In the middle of a pair of opera glasses, a hollow focusing spindle 7.95 mm across turns in this bearing, which sits in 9.5 mm H7 holes through two fixed plates. Measured forward from the first plate's rear face, the plates fill 0 to 1.5 and 11.8 to 13.3 mm; the spindle's 11.5 mm flange bears on this part from behind, where it may take up to 1 mm, with 6 N of spring force always and 50 N when an eyepiece is pushed. Ahead of the second plate it must centre a spring washer and shims of 9.6 mm bore, and run inside a wheel that leaves 10 mm of diameter up to 20.5 mm and whose grip, pressed by a finger, spans 16.2 to 24.0 mm. The make is 20,000 a year, for greased indoor use.

A finger presses the wheel well ahead of the front plate, so a bearing that ended at the plate would leave that load overhung. I carry the sleeve on to 20 mm, 3.8 mm under the wheel's grip and 0.5 mm short of the end of its room. The same 9.45 mm outside centres the spring washer and shims.

The bore is 8 mm, giving the spindle 0.05 mm of play before plating and leaving a wall of 0.73 mm. At the rear a flange of 11.5 × 0.8 mm takes the thrust: 56 N over the 33 mm² that bears on the plate is 1.7 MPa. The spring pulls this flange against the plate, so the sleeve needs no thread or nut. An undercut 0.5 mm wide and 0.1 mm deep lets the flange seat flat.

It is turned from C360 brass, polished and nickel plated. A chamfer at the flange end of the bore leads the spindle in, and one on the nose leads the sleeve through the plates.

The part in CadQuery (millimetres):

```python
"""Centre sleeve."""

import cadquery as cq

PLAY = 0.05  # off the shaft of the running fits and registers, before plating
BREAK = 0.2
LEAD_IN = 0.35
UNDERCUT_W, UNDERCUT_DEPTH = 0.5, 0.1  # lets the flange seat flat on the first plate
SLEEVE_D, FLANGE_D = 9.5, 11.5
SLEEVE_L, SLEEVE_FLANGE_L = 20, 0.8  # it reaches under the wheel's ribs, where the finger presses
JOURNAL_D = 8


def undercut(d):
    """Where a stem leaves its flange at z = 0."""
    return [(d - 2 * UNDERCUT_DEPTH, 0), (d - 2 * UNDERCUT_DEPTH, UNDERCUT_W), (d, UNDERCUT_W)]


SLEEVE_OUT = [(FLANGE_D, -SLEEVE_FLANGE_L), (FLANGE_D, 0), *undercut(SLEEVE_D - PLAY), (SLEEVE_D - PLAY, SLEEVE_L - LEAD_IN), (SLEEVE_D - PLAY - 2 * BREAK, SLEEVE_L)]
SLEEVE_IN = [(JOURNAL_D + 2 * LEAD_IN, -SLEEVE_FLANGE_L), (JOURNAL_D, LEAD_IN - SLEEVE_FLANGE_L), (JOURNAL_D, SLEEVE_L)]

result = (
    cq.Workplane("XZ")
    .polyline([(d / 2, z) for d, z in SLEEVE_OUT + SLEEVE_IN[::-1]])
    .close()
    .revolve(360, (0, 0), (0, 1))
)
```
